Underside of a child's floor robot, 3,000 a year. Datum: mat level under the body's middle; x left, y aft, z up.

The shell's rim is 75 x 130 at z 11, its skirt 1.3 thick. Its bosses for 2.5 mm screws end at z 43, at (±28, −55.5) and (0, 55.5).

Other screw seats: drives (±27.5, 17.5), (±27.5, −37.5) and ball cups (±29.2, 57.1), (±8.8, 48.9), all z 12; battery holder (0, 19.5), (±29.7, 48.5), z 16.

Wheels, 30.5 x 8, centre on (±29, −10, 15); 12 mm balls on (±19, 53, 6). The battery, 18.6 x 68, lies across at y 34, z 15. A protection strip 46 long stands 1.6 proud of its front, 24 degrees below level, and its lead of three 1.2 mm wires runs forward along the floor at x 5.5. A charger board and its cover's flange, 32 wide and 2.8 thick together, stand with the board's foot at z 7.2 and their back at y −56.

Each drive pulls up with 50 N. Hard presses tip the nose; mat edges are 2 high.

One ABS moulding can carry all these seats, so the tray is injection moulded, with a 2 mm floor 3 mm off the mat. A lip 3 mm high stands 0.15 mm inside the shell's skirt and locates it.

The case screws have to reach z 43. Hollow towers let 8 mm screws do it: the wells narrow from 5.9 to 5.1 mm, wide enough for a 4.75 mm head and too narrow for a child's finger.

The ball holes taper to 11.1 mm, so a 12 mm ball cannot fall out. The wheel slots leave about 1.2 mm on each side of the tyre.

Two round skids at y −58 hang 2.2 mm off the mat. They pass a 2 mm edge, and stop the nose after a dip of 2.2 in 48, or 2.6 degrees.

Two saddles carry the battery, and the side walls stop its ends. Slotted rails with stays behind them hold the charger board. The saddles are 1.35 mm thick, which limits sink marks in the floor.

The model, in CadQuery:

```python
"""Base."""

from math import radians, tan
import cadquery as cq

WIDTH, LENGTH, CORNER = 75, 130, 3
BOTTOM = 3  # ground clearance
SEAM = BOTTOM + 8
WALL, DRAFT, RIB_DRAFT = 2, 1, 0.5
FLOOR = BOTTOM + WALL
BOTTOM_EDGE = 2
SEAM_BEVEL = 0.3
SKIRT, LIP, LIP_HIGH, LIP_PLAY = 1.3, 1.35, 3, 0.15  # stepped joint at the seam
PLAY, FIT, LASH = 0.1, 0.2, 0.4  # room a side in one hole, between parts that meet at several places, and at the end of a stack
RIB, ROOT, LEAD_IN = 1.35, 0.5, 0.3  # ribs, inside radii and lead-ins
RIB_LEAN = tan(radians(RIB_DRAFT))
MOUTH_TOP = 29.2
PILOT_D, CLEAR_D, BOSS_D, BOSS_FLOOR = 2, 2.9, 5.6, 1.5
SOCKET_D = BOSS_D + 2 * FIT
SOCKET_DEEP = 1
TOWER_X, TOWER_Y, TOWER_SEAT, TOWER_D = 28, 55.5, 43, 9.6
TOWER_BORE, TOWER_LEAN = 5.9, tan(radians(0.6))  # too narrow for a child's finger
TOWERS = [(TOWER_X, -TOWER_Y), (-TOWER_X, -TOWER_Y), (0, TOWER_Y)]  # the rear one stands between the ball cups
LOW_BOSS_TOP = 12
MOTOR_FACE = 20
WHEEL_W = 8
TRACK = 58
WHEEL_ROOM = 1.3
AXLE_Y = -10
SLOT_LONG, SLOT_CORNER = 27, 1.5
FOOT_X = 27.5
FOOT_HOLE = 7.5
FOOT_BOSSES = [(side * (MOTOR_FACE + FOOT_HOLE), AXLE_Y + end * FOOT_X) for side in (1, -1) for end in (-1, 1)]
BALL_X = 19
BALL_Y = 53
BALL_MOUTH = 11.1
BALL_THROAT = 12.6
BALLS = [(BALL_X, BALL_Y), (-BALL_X, BALL_Y)]
CUP_EARS = 11
CUP_ANGLE = 22
CUP_UNDER = FLOOR + LASH
CUPS = [cq.Location((side * BALL_X, BALL_Y, CUP_UNDER), (0, 0, 1), side * CUP_ANGLE) for side in (1, -1)]
CUP_BOSSES = [(cup * cq.Location((x, 0, 0))).toTuple()[0][:2] for cup in CUPS for x in (CUP_EARS, -CUP_EARS)]
SKID_X, SKID_Y, SKID_R = 20, -58, 12
SKID_GAP = 2.2  # the skids pass over a mat's edge of 2
SKIDS = [(side * SKID_X, SKID_Y, SKID_GAP + SKID_R) for side in (1, -1)]
CELL_D, CELL_LONG, CELL_Y, CELL_Z = 18.6, 68, 34, 15
STRIP_LONG, STRIP_T, STRIP_ANGLE, STRIP_ARC = 46, 1.6, 24, 40
SADDLE_X, SADDLE_W, SADDLE_TOP = 20, 19, 11
HOLDER_REACH = 14.5
HOLDER_EAR_X = 29.7
HOLDER_EARS = [(0, -HOLDER_REACH), (HOLDER_EAR_X, HOLDER_REACH), (-HOLDER_EAR_X, HOLDER_REACH)]
HOLDER_BOSSES = [(x, CELL_Y + y) for x, y in HOLDER_EARS]
CELL_LEAD_X, CELL_LEAD_W, KERB_PITCH, KERB_LONG, KERB_HIGH = 5.5, 4.2, 16, 6, 2.5
BOARD_T = 1.6
USB_LONG = 5.4
USB_Z, USB_FACE = MOUTH_TOP - 2, -63  # height and front of the charging socket, which place the charger board
CHARGER_W = 32
CHARGER_BELOW = 20
CHARGER_BACK = USB_FACE + USB_LONG + BOARD_T
SHROUD_WALL = 1.2
RAIL_GRIP, RAIL_WALL, RAIL_TOP, RAIL_STAY = 1.4, 1.9, 31, 10
FORK_T = 1.6


def rounded(width, length, corner):
    """A rectangle with round corners."""
    return cq.Sketch().rect(width, length).vertices().fillet(corner)


def body_outline(inset, z):
    """The plan of the body, inset from the seam's outline, at height z."""
    plan = rounded(WIDTH - 2 * inset, LENGTH - 2 * inset, max(CORNER - inset, 1.5))
    return cq.Workplane(origin=(0, 0, z)).placeSketch(plan)


def copies(shape, places):
    """The shape, once at each of the places."""
    return cq.Workplane().pushPoints(places).eachpoint(lambda place: shape.moved(place))


def boss(high, root):
    """A drafted screw boss on z = 0, with its pilot hole running down to root."""
    r, top, foot = PILOT_D / 2, BOSS_D / 2, BOSS_D / 2 + high * RIB_LEAN
    post = (
        cq.Workplane("XZ")
        .polyline([(r - (high - root) * RIB_LEAN, root), (foot + ROOT, root), (foot + ROOT, 0), (foot, 0), (top, high - LEAD_IN), (top - LEAD_IN, high),
                   (r + LEAD_IN, high), (r, high - LEAD_IN)])
        .close()
        .revolve(360, (0, 0, 0), (0, 1, 0))
    )
    return post.edges("%CIRCLE").filter(lambda e: abs(e.radius() - foot) < 1e-6).fillet(ROOT - PLAY).val()


def ear_hole():
    """The hole in a tower's top, drawn upside down with that top on z = 0: a socket with a lead-in for the shell's boss, and clearance for the screw."""
    return (
        cq.Workplane("XZ")
        .polyline([(0, 0), (SOCKET_D / 2 + LEAD_IN, 0), (SOCKET_D / 2, LEAD_IN), (SOCKET_D / 2, SOCKET_DEEP), (CLEAR_D / 2, SOCKET_DEEP),
                   (CLEAR_D / 2, SOCKET_DEEP + WALL + 0.5), (0, SOCKET_DEEP + WALL + 0.5)])
        .close()
        .revolve(360, (0, 0, 0), (0, 1, 0))
        .val()
    )


def make_cell():
    # An 18650 cell along x, with its protection strip under the same sleeve
    cell = cq.Workplane("YZ", origin=(-CELL_LONG / 2, 0, 0)).circle(CELL_D / 2).extrude(CELL_LONG).edges("%CIRCLE").fillet(0.8)
    reach = CELL_D / 2 + STRIP_T
    strip = (
        cq.Workplane()
        .moveTo(0, -reach / 2)
        .rect(STRIP_LONG, reach)
        .revolve(STRIP_ARC, (0, 0, 0), (1, 0, 0))
        .rotate((0, 0, 0), (1, 0, 0), STRIP_ANGLE - STRIP_ARC / 2)
    )
    return cell.union(strip)


tray_wall = SKIRT + LIP_PLAY + LIP
base = (
    body_outline(0, SEAM)
    .extrude(BOTTOM - SEAM, taper=DRAFT)
    .faces("<Z").edges().fillet(BOTTOM_EDGE)
    .faces(">Z").edges().chamfer(SEAM_BEVEL)
)
# Lip that locates the shell and stiffens the tray's sides
lip = body_outline(SKIRT + LIP_PLAY, SEAM).extrude(LIP_HIGH, taper=DRAFT)
base = base.union(lip).faces(">Z").edges().chamfer(LEAD_IN)
room = (
    body_outline(tray_wall, SEAM + LIP_HIGH)
    .extrude(FLOOR - SEAM - LIP_HIGH, taper=DRAFT)
    .faces("<Z").edges().fillet(ROOT)
)
base = base.cut(room)

# Nose skids: a hard press on a front key sets the nose down on both, and both tyres stay on the mat
skids = (
    cq.Workplane()
    .pushPoints(SKIDS)
    .sphere(SKID_R)
    .intersect(cq.Workplane().box(WIDTH, 2 * LENGTH, BOTTOM, centered=(True, True, False)))
)
base = base.union(skids)

# Wheel slots, and the seats that keep the balls in
wheel_slots = (
    cq.Workplane(origin=(0, 0, FLOOR + ROOT))
    .pushPoints([(TRACK / 2, AXLE_Y), (-TRACK / 2, AXLE_Y)])
    .placeSketch(rounded(WHEEL_W + 2 * WHEEL_ROOM, SLOT_LONG, SLOT_CORNER))
    .extrude(-WALL - ROOT, taper=3 * DRAFT)
)
ball_seat = cq.Solid.makeCone(BALL_MOUTH / 2, BALL_THROAT / 2, WALL)
base = base.cut(wheel_slots).cut(copies(ball_seat, [(x, y, BOTTOM) for x, y in BALLS]))

# Hollow towers for the case screws
tower_high, well_deep = TOWER_SEAT + SOCKET_DEEP - FLOOR, TOWER_SEAT - WALL - BOTTOM
tower = cq.Solid.makeCone(TOWER_D / 2, TOWER_D / 2 - tower_high * TOWER_LEAN, tower_high)
well = cq.Solid.makeCone(TOWER_BORE / 2, TOWER_BORE / 2 - well_deep * TOWER_LEAN, well_deep)
base = (
    base.union(copies(tower, [(x, y, FLOOR) for x, y in TOWERS]))
    .edges("%CIRCLE").filter(lambda e: abs(e.radius() - TOWER_D / 2) < 1e-6).fillet(ROOT)
    .cut(copies(well, [(x, y, BOTTOM) for x, y in TOWERS]))
    .cut(copies(ear_hole(), [cq.Location((x, y, TOWER_SEAT + SOCKET_DEEP), (1, 0, 0), 180) for x, y in TOWERS]))
)

# Bosses for the motor brackets, the ball cups and the cell holder
pilot = cq.Solid.makeCylinder(PILOT_D / 2, WALL - BOSS_FLOOR, cq.Vector(0, 0, BOSS_FLOOR - WALL))
for places, top in ((FOOT_BOSSES + CUP_BOSSES, LOW_BOSS_TOP), (HOLDER_BOSSES, CELL_Z + SOCKET_DEEP)):
    feet = [(x, y, FLOOR) for x, y in places]
    base = base.cut(copies(pilot, feet)).union(copies(boss(top - FLOOR, BOSS_FLOOR - WALL), feet))

# Saddles, stepped so that the pack's protection strip keeps it from turning; the tray's walls are its end stops
saddles = (
    cq.Workplane(origin=(0, 0, FLOOR))
    .pushPoints([(SADDLE_X, CELL_Y), (-SADDLE_X, CELL_Y)])
    .rect(RIB, SADDLE_W)
    .extrude(SADDLE_TOP - FLOOR, taper=RIB_DRAFT)
    .cut(make_cell().translate((0, CELL_Y, CELL_Z)))
)
base = base.union(saddles)

# Rails that hold the charger board and its shroud over their whole height, each with a stay behind it
slot, rail_long = BOARD_T + SHROUD_WALL + 2 * PLAY, RAIL_GRIP + FIT + RAIL_WALL
mid, back = CHARGER_BACK + PLAY - slot / 2, CHARGER_BACK + RAIL_WALL
rail_x = CHARGER_W / 2 - RAIL_GRIP + rail_long / 2
rails = (
    cq.Workplane(origin=(0, mid, FLOOR))
    .pushPoints([(rail_x, 0), (-rail_x, 0)])
    .rect(rail_long, slot + 2 * RAIL_WALL)
    .extrude(RAIL_TOP - FLOOR, taper=RIB_DRAFT)
)
stay_long = back + RAIL_STAY - mid
slope = (
    cq.Workplane("YZ")
    .polyline([(back - RAIL_STAY, FLOOR - 2), (back + RAIL_STAY, FLOOR - 2), (back - RAIL_STAY, 2 * RAIL_TOP - FLOOR - 2)])
    .close()
    .extrude(WIDTH / 2, both=True)
)
stays = (
    cq.Workplane(origin=(0, mid + stay_long / 2, FLOOR))
    .pushPoints([(CHARGER_W / 2, 0), (-CHARGER_W / 2, 0)])
    .rect(FORK_T, stay_long)
    .extrude(RAIL_TOP - FLOOR, taper=RIB_DRAFT)
    .intersect(slope)
)
# The slot and its lead-in are drawn at their wide upper ends and narrow downwards, with sharp corners
slot_wide, spread = CHARGER_W + 2 * FIT, RAIL_TOP * RIB_LEAN
board_slot = (
    cq.Workplane(origin=(0, mid, USB_Z - CHARGER_BELOW + RAIL_TOP))
    .rect(slot_wide + 2 * spread, slot + 2 * spread)
    .extrude(-RAIL_TOP, taper=RIB_DRAFT)
)
slot_mouth = (
    cq.Workplane(origin=(0, mid, RAIL_TOP - ROOT - FIT + 1))
    .rect(slot_wide + 2, slot + 2)
    .extrude(-1, taper=45)
)
base = base.union(rails.union(stays).cut(board_slot).cut(slot_mouth))

# Kerbs that keep the cell's lead in its place along the floor
kerbs = (
    cq.Workplane(origin=(CELL_LEAD_X, AXLE_Y, FLOOR))
    .rarray(CELL_LEAD_W + RIB, KERB_PITCH, 2, 2)
    .rect(RIB, KERB_LONG)
    .extrude(KERB_HIGH, taper=DRAFT)
)
result = base.union(kerbs)
```
